Six of these in each rectifier, 600,000 a year, carry mains or protective earth between the main board and a card that is plugged in live; a line or neutral contact carries 6.25 A. Taking the board's edge and its face as zero, in mm, the card lies level with the board, its edge stops 2.5 beyond the board's, and the tail may be soldered over the last 3.5 of the board. A plastic housing offers a channel above that face, 2.6 wide and 1.6 high at the board's edge and about 0.15 less 9 beyond it, and grips the root from 0.1 to 1.3 in a groove 0.38 high and 2.94 wide; the air is clean and indoors. The two contacts for earth sit 0.8 farther out than the others, in grooves that end at 2.1, so that earth makes first.

Current and spring force in one strip ask for a hard copper alloy that still conducts well, such as copper-chromium-zirconium, stamped in a progressive die and gilded. Plain copper yields at about 350 MPa even at spring temper, which is too little here. At 2.4 x 0.38 the blade carries 6.25 / 0.91 = 6.9 A/mm².

The root is 3.0 wide, so its shoulders bite 0.03 a side into the groove. It runs on as a tail 3.4 long, soldered flat to the board.

Past the root the blade climbs, then dips to a rounded knee 0.21 below the card's face, 7.0 from the board's edge. The tip turns up so that the card slides under it, and stays inside the channel when lifted.

With a rigid root and only the knee on the card, the lift would stress a straight blade to 1.5 x 125,000 x 0.38 x 0.21 / 5.7² = 460 MPa. The inside of the bend at the root bears about 1.15 times as much, 530 MPa, a little above the 500 MPa at which such an alloy yields. The plastic groove gives a little and lowers this, but how far the knee sets after the first plugging has to be tested.

The blade climbs so that the knee bears alone. If it fell straight from 2 to a knee 0.24 deep, the lifted blade would hang 0.03 below the card's face at 4 from the board's edge, so its straight part would land on the card instead. That would leave a lever of only 2.1 and, with a rigid root, 1.5 x 125,000 x 0.38 x 0.067 / 2.1² = 1,080 MPa, twice the yield. So it passes 0.37 above the card's face at 2.6 from the board's edge, and falls from there by 0.14 per mm. The lift takes at most 1.5 x 0.21 / 5.7 = 0.06 off that slope, so the knee stays lowest.

The climb starts right at the root, at 1.3, for the sake of earth. Those two contacts sit 0.8 farther out, so the card's edge comes to 1.7 on them, where the blade is 0.07 above its face.

CAD program (FreeCAD, mm):

```python
"""Mains contact."""

import math

import FreeCAD as App
import Part
from FreeCAD import Vector

CONTACT_T = 0.38
CONTACT_R = 0.8
CONTACT_ROOT = 1.3
SHOULDER = 0.3
SLIT = 0.5
CONTACT_PATH = [(x, z + CONTACT_T / 2) for x, z in ((-3.4, 0), (1.5, 0), (2.5, 0.4), (7.2, -0.25), (8.6, 0.65))]  # climbs first, so that only the knee meets the card
BEAMS = {"mains": (2.4, 1), "output": (11.4, 4), "signal": (1, 1)}  # width, fingers


def bend(start, end, before, after):
    """Arc from start to end that leaves along one direction and arrives along the other."""
    rise = start.distanceToPoint(end) / 2 * math.tan(before.getAngle(after) / 4)
    middle = (start + end) * 0.5 + (before - after).normalize() * rise
    return Part.Arc(start, middle, end).toShape()


def side_edges(side, directions):
    """Straights and bends along one side of the strip, in order."""
    edges = [Part.makeLine(side[0], side[1])]
    for i in range(1, len(directions)):
        start, end, far = side[2 * i - 1:2 * i + 2]
        edges += [bend(start, end, directions[i - 1], directions[i]), Part.makeLine(end, far)]
    return edges


def bent(path, thickness, radius):
    """Section of a bent strip, from the corners of its middle line and its inside radius."""
    points = [Vector(x, 0, z) for x, z in path]
    directions = [(b - a).normalize() for a, b in zip(points, points[1:])]

    # ends of the straights on the middle line, each with its direction
    stations = [(points[0], directions[0])]
    for corner, before, after in zip(points[1:-1], directions, directions[1:]):
        setback = (radius + thickness / 2) * math.tan(before.getAngle(after) / 2)
        stations += [(corner - before * setback, before), (corner + after * setback, after)]
    stations.append((points[-1], directions[-1]))

    upper = [p + Vector(-d.z, 0, d.x) * (thickness / 2) for p, d in stations]
    lower = [p - Vector(-d.z, 0, d.x) * (thickness / 2) for p, d in stations]

    edges = [Part.makeLine(lower[0], upper[0])]
    edges += side_edges(upper, directions)
    edges.append(Part.makeLine(upper[-1], lower[-1]))
    edges += side_edges(lower[::-1], [d * -1 for d in directions[::-1]])
    return Part.Face(Part.Wire(edges))


def contact_slits(kind):
    """The cuts beside and between the fingers."""
    width, fingers = BEAMS[kind]
    length = CONTACT_PATH[-1][0] + 1 - CONTACT_ROOT
    ys = [(i / fingers - 0.5) * (width + SLIT) for i in range(fingers + 1)]
    return [Part.makeBox(length, SLIT, 4, Vector(CONTACT_ROOT, y - SLIT / 2, -2)) for y in ys]


def make_contact(kind):
    """The tail is soldered to the board, the root's shoulders bite into the socket, and the knee wipes the card."""
    half = BEAMS[kind][0] / 2 + SHOULDER
    section = bent(CONTACT_PATH, CONTACT_T, CONTACT_R)
    strip = section.translated(Vector(0, -half, 0)).extrude(Vector(0, 2 * half, 0))
    return strip.cut(contact_slits(kind))


result = make_contact("mains")
Part.show(result)
```
